Pouch cells stand in a row inside an earthed steel box. Between each group of four and the next, a frame has to separate, locate and insulate them.

1. A cell is 12.2 × 117 high × 260 long, plus a 6 mm sealed edge at the front. Two tabs, 28 high, leave the front at 21 above and below the middle.
2. Groups repeat every 58.6. Four cells and their foam pad fill 57.4 of that. The pad sits in the group's middle.
3. The pad must press on cells only: the frames may never butt, even when warm.
4. The box leaves 274 in length and, under a shoulder along its back, 123.8 in height. An insulating film 0.25 thick is wrapped round the finished row, and closes the slits between the frames toward floor, lid and back wall.
5. A plate across the front has a window 4.6 wide and 5.3 high at 41.5 above and below the middle, in line with each divider. The frame must keep that plate level with the tabs.
6. Flame-retardant; cells may reach about 55 °C.
7. 490,000 a year.

I make the divider a web with a tray on each side, so one moulding holds two cells of one group and two of the next. The web is 1.2 thick, which is all the pitch leaves. PC-ABS V0 is tough and flame retardant, and flows into such thin walls from a fan gate at the upper edge. The mould parts through the web, so both trays draw straight out.

Outside it is 272 × 122. The walls taper from 1.5 at the web to about 1 at the rim and leave a cell 1 of play above and below. Across both trays it measures 58.1, so neighbours stand 0.5 apart and the pads alone set the pressure.

Tongues 2.5 long on one tray enter notches in the next and keep the row in line from front to back across that gap. In height the notches are open, and the frames stand level on the box's floor. The front walls are open where the tabs leave. Two pilots, 3 × 5 and 6 long with tapered ends, enter the plate's windows with 0.15 of play in height.

CAD program (CadQuery, mm):

```python
"""Cassette. Two trays on one web. Its two pilots keep the plate across the front in line with the tabs, and take the shocks between them."""

from math import radians, tan
import cadquery as cq

DRAFT = 0.5
ROOT_R = 0.5
SIDES = (-1, 1)
CELL_T = 12.2
TAB_W = 28
TAB_Z = 21
WEB_T = 1.2
PAD_FITTED = 8.6
BAY, CASSETTE_L, CASSETTE_H, CASSETTE_WALL = 4 * CELL_T + WEB_T + PAD_FITTED, 272, 122, 1.5  # a bay reaches from web to web
CASSETTE_GAP, CASSETTE_R = 0.5, 3  # the cassettes never butt, even when warm, so that the pads alone set the pressure
PILOT_Z = 41.5
PILOT_W = 3
PILOT_H = 5
PILOT_L = 6


def make_end_cassette():
    """A tray for two cells, with the middle of its web on x = 0. The tongues on its upper wall enter the notches of the cassette that it faces."""
    half, tongue = (BAY - CASSETTE_GAP) / 2, 2.5
    depth = half - WEB_T / 2
    outline = cq.Sketch().rect(CASSETTE_L, CASSETTE_H).vertices().fillet(CASSETTE_R)
    web = cq.Workplane("YZ").placeSketch(outline).extrude(WEB_T / 2, both=True)
    tray = cq.Workplane("YZ", origin=(WEB_T / 2, 0, 0)).placeSketch(outline).extrude(depth, taper=DRAFT)

    wall_t = CASSETTE_WALL - depth * tan(radians(DRAFT))
    mouth = (
        cq.Sketch()
        .rect(CASSETTE_H - 2 * wall_t, CASSETTE_L - 2 * wall_t)
        .vertices()
        .fillet(CASSETTE_R - wall_t)
    )
    pocket = (
        cq.Workplane("ZY", origin=(half, 0, 0))
        .placeSketch(mouth)
        .extrude(depth, taper=DRAFT)
        .faces("<X")
        .edges()
        .fillet(ROOT_R)
    )
    cassette = web.union(tray).cut(pocket)

    for s in SIDES:  # gates for the tabs
        gate = (
            cq.Workplane("XZ", origin=(0, -CASSETTE_L / 2, s * TAB_Z))
            .polyline([(4, -TAB_W / 2 - 2), (half, -TAB_W / 2 - 2.5), (half, TAB_W / 2 + 2.5), (4, TAB_W / 2 + 2)])
            .close()
            .extrude(-2 * CASSETTE_WALL)
        )
        cassette = cassette.cut(gate)

    play = 0.1
    wall_z = (CASSETTE_H - CASSETTE_WALL) / 2
    tongues = (
        cq.Workplane("YZ", origin=(half, 0, wall_z))
        .rarray(120, 1, 2, 1)
        .rect(30, 1)
        .extrude(tongue, taper=2)
    )
    notches = (
        cq.Workplane("ZY", origin=(half, 0, -wall_z))
        .rarray(1, 120, 1, 2)
        .rect(3, 30 + 2 * play)
        .extrude(tongue, taper=2)
    )
    return cassette.union(tongues).cut(notches)


end_cassette = make_end_cassette()
cassette = end_cassette.union(end_cassette.rotate((0, 0, 0), (0, 1, 0), 180))

pilots = (
    cq.Workplane("XZ", origin=(0, -(CASSETTE_L - CASSETTE_WALL) / 2, 0))
    .rarray(1, 2 * PILOT_Z, 1, 2)
    .rect(PILOT_W, PILOT_H)
    .extrude((CASSETTE_WALL + PILOT_L) / 2)
)
pilot_tips = (
    cq.Workplane("XZ", origin=(0, -(CASSETTE_L + PILOT_L) / 2, 0))
    .rarray(1, 2 * PILOT_Z, 1, 2)
    .rect(PILOT_W, PILOT_H)
    .extrude(PILOT_L / 2, taper=18)
)

result = cassette.union(pilots).union(pilot_tips)
```
